This fixed axle carries a wheel with its motor and gears inside. Make 200 a year. z runs outward from the tyre's middle.

Neighbours, from inboard:
- slotted nut M30 × 1.5, z −119 to −112
- knuckle, 30 mm bore with two opposite 8 mm keyways, z −112 to −72
- shaft seal, its lip running on 40 mm, z −70 to −63
- bearing, 30 bore, z −61 to −48
- motor carrier, 30 bore with one 8 mm keyway and, opposite it, a 12 mm slot for the lead's cores (z −48 to −35), z −48 to −25
- support washer and rotor bearing, 25 bore, z −25 to −10
- fixed planet carrier, 21 mm hexagon behind a 25.1 mm mouth 1.2 mm deep, z −10 to 27
- shim and bearing, 20 bore, z 27 to 42
- washer, then M16 × 1.5 nut, up to z 53

An 11 mm lead comes in from the inboard end, where it starts to bend, and its cores leave sideways at z −41.

Ruts put 5.2 kN on the tyre at z 0. Peak torque to the knuckle is 250 N m.

The diameters step down outward, 30, 25, 20 and 16, so every part beyond the knuckle slides on from the outboard end. A 40 mm collar from z −72 to −61 carries the seal's lip, and seats against the knuckle on one side and the first bearing on the other.

Bending is greatest at the knuckle's face: 5.2 kN × 72 mm = 374 N m, which on 30 mm with a 13 mm bore gives 146 MPa. Torque adds 49 MPa of shear. Pre-hardened 42CrMo4 bears this with room for the keyways' notches. At about 30 HRC it is too soft for the seal's lip, which in mud wants a track of 45 HRC or more: after turning, the collar is induction-hardened to at least 50 HRC and plunge-ground. Blackening protects the axle only while it is oiled, so the collar is greased at assembly. Both threads are degreased instead, since thread lock holds their nuts, and the inboard end is painted once its nut is tight.

Two 36 mm keyways share the 250 N m, 8.3 kN on each key. A 20 mm one serves the motor carrier, and the 21 mm hexagon is milled.

The bore stops at z −35, the outboard edge of the 12 mm side window, so the outboard end stays solid. Its mouth opens to 25 mm over 17 mm, to let the lead begin its bend.

The part in CadQuery (millimetres):

```python
"""Axle. Stands still: keyed to the knuckle, it takes the stator's and the planets' torque, and the leads pass through it."""

import math
import cadquery as cq

TRACK = 1064
KINGPIN_X = 440
BLOCK = (40, 50, 100)  # the knuckle: along the axle, fore and aft, upright
SEAT_Z = KINGPIN_X + BLOCK[0] / 2 - TRACK / 2  # the axle's collar on the knuckle
AXLE_D, AXLE_COLLAR, AXLE_NECK, AXLE_TIP, AXLE_BORE, AXLE_HEX = 30, 40, 25, 20, 13, 21
AXLE_NUT = (45, 7)
AXLE_TAIL, AXLE_END = SEAT_Z - BLOCK[0] - AXLE_NUT[1] - 3, 54.5
AXLE_MOUTH = (25, 17)  # across and deep: a steered wheel's lead begins its bend in this cone
KEY, KEY_DEEP = (8, 7), 4
AXLE_KEY, CARRIER_KEY = (SEAT_Z - 19.5, 36), (-37, 20)
ROTOR_BEARING = (25, 42, 13)
OUTER_BEARING = (20, 47, 14)
INNER_Z, ROTOR_Z, OUTER_Z_HUB, ROTOR_SHIM = -61, -23, 28, 2
LEAD_Z = -41
LEAD_WINDOW = 12

HEX_Z = ROTOR_Z + ROTOR_BEARING[2]
NUT_Z = OUTER_Z_HUB + OUTER_BEARING[2]
SHANK_Z, SHANK_R, NECK_Z = SEAT_Z - BLOCK[0] + 1, AXLE_D / 2 - 0.01, ROTOR_Z - ROTOR_SHIM - 0.5
AXLE_INBOARD = [(SHANK_R - 1.2, AXLE_TAIL), (SHANK_R, AXLE_TAIL + 1.2), (SHANK_R, SHANK_Z - 2.5), (SHANK_R - 1.1, SHANK_Z - 2.5), (SHANK_R - 1.1, SHANK_Z),
                (SHANK_R, SHANK_Z), (SHANK_R, SEAT_Z), (AXLE_COLLAR / 2, SEAT_Z)]
AXLE_OUTBOARD = [(AXLE_COLLAR / 2, INNER_Z - 1), (AXLE_COLLAR / 2 - 1, INNER_Z), (AXLE_D / 2, INNER_Z), (AXLE_D / 2, NECK_Z - 0.5), (AXLE_D / 2 - 0.5, NECK_Z), (AXLE_NECK / 2, NECK_Z),
                 (AXLE_NECK / 2, HEX_Z + 0.5), (12, HEX_Z + 1), (12, OUTER_Z_HUB - 4), (AXLE_TIP / 2, OUTER_Z_HUB - 2), (AXLE_TIP / 2, NUT_Z - 1.5), (AXLE_TIP / 2 - 0.5, NUT_Z - 1),
                 (6.9, NUT_Z - 1), (6.9, NUT_Z + 1.5), (8, NUT_Z + 1.5), (8, AXLE_END - 1.2), (6.8, AXLE_END)]
AXLE_CONE = [(AXLE_BORE / 2, AXLE_TAIL + AXLE_MOUTH[1]), (AXLE_MOUTH[0] / 2, AXLE_TAIL)]
AXLE_BORE_END = LEAD_Z + LEAD_WINDOW / 2
AXLE_KEYWAYS = {1: (AXLE_KEY, CARRIER_KEY), -1: (AXLE_KEY,)}  # by the side that they look to

axle = (
    cq.Workplane("XZ")
    .polyline([*AXLE_CONE, *AXLE_INBOARD, *AXLE_OUTBOARD, (1.73, AXLE_END), (0, AXLE_END - 3), (0, AXLE_BORE_END + 2.4), (AXLE_BORE / 2, AXLE_BORE_END)])
    .close()
    .revolve(360, (0, 0, 0), (0, 1, 0))
)

hexagon = (
    cq.Workplane("XY")
    .workplane(offset=HEX_Z + 1)
    .circle(AXLE_D)
    .polygon(6, AXLE_HEX / math.cos(math.pi / 6))
    .extrude(OUTER_Z_HUB - HEX_Z)
)
axle = axle.cut(hexagon)

for s, keys in AXLE_KEYWAYS.items():
    for z, long in keys:
        keyway = (
            cq.Workplane("YZ")
            .workplane(offset=s * (AXLE_D / 2 - KEY_DEEP))
            .center(0, z)
            .slot2D(long, KEY[0], 90)
            .extrude(s * KEY[1])
        )
        axle = axle.cut(keyway)

window = (
    cq.Workplane("YZ")
    .workplane(offset=-AXLE_D / 2)
    .center(0, LEAD_Z)
    .circle(LEAD_WINDOW / 2)
    .extrude(AXLE_D / 2 - 2, both=True)
)
axle = axle.cut(window)

result = axle
```
